Part of a robot hand's last gear stage. A ball bearing 20 × 32 × 7 sits flush in an aluminium casting, and gear thrust of about 25 N tries to push it out. This part keeps it in.

Measured from the casting's face and the shaft's axis:
- three M3 threads, 7 mm deep, on a 39 mm circle, evenly spaced;
- a rotating collar, 23 mm in diameter, passes through the middle;
- a fixed ring with a 46 mm bore begins 1 mm above the face;
- a spinning disc, 45.4 mm across, begins 4 mm above the face, over everything.

It runs in grease at up to 4,600 rpm nearby, and nobody sees it again until an overhaul. 300 a year.

There are 4 mm between the casting and the spinning disc, and the screw heads need some of that. A flat ring of 1 mm sheet with M3 button heads of 1.65 mm stands 2.65 mm high and leaves 1.35 mm.

The outside is 45 mm, so it fits inside the fixed ring's 46 mm bore with 0.5 mm all round. The hole is 29 mm. It covers the outer 1.5 mm of the bearing, which is its fixed ring only, and clears the rotating collar by 3 mm.

Three 3.4 mm holes match the threads. They leave just 1.3 mm of metal to the rim, which is enough here: each screw holds about 8 N, and the pull is along the screw, not toward the edge.

It is laser-cut from 304 stainless. The sheet needs no plating that could flake into the grease, and at 25 N its strength is never in question.

The model, in FreeCAD:

```python
"""Bearing keeper. The shaft's axis is X; the casting's face lies at x = 101, and the keeper runs from there to x = 102."""

import math
import FreeCAD as App
import Part
from FreeCAD import Vector


def ring(circle, count, start=0):
    return [(circle / 2 * cos(start + 360 * k / count), circle / 2 * sin(start + 360 * k / count)) for k in range(count)]


def sin(a):
    return math.sin(math.radians(a))


def cos(a):
    return math.cos(math.radians(a))


CLEAR = {3: 3.4, 4: 4.5, 5: 5.5, 6: 6.6, 8: 9, 10: 11}
CENTRE = [(0, 0)]
AHEAD = Vector(1, 0, 0)
J6_FLOOR = 101
GEAR_ROOM = 29
KEEPER, KEEPER_T = 45, 1  # holds the input bearing in its seat
KEEPER_HOLES = [(ring(39, 3, 180), CLEAR[3]), (CENTRE, GEAR_ROOM)]


def disc(d, low, high, x=0, y=0):
    """A disc along the shaft; x runs towards -Y and y towards -Z."""
    return Part.makeCylinder(d / 2, high - low, Vector(low, -x, -y), AHEAD)


part = disc(KEEPER, J6_FLOOR, J6_FLOOR + KEEPER_T)
holes = [disc(d, J6_FLOOR - 1, J6_FLOOR + KEEPER_T + 1, x, y) for spots, d in KEEPER_HOLES for x, y in spots]

result = part.cut(holes)
Part.show(result)
```
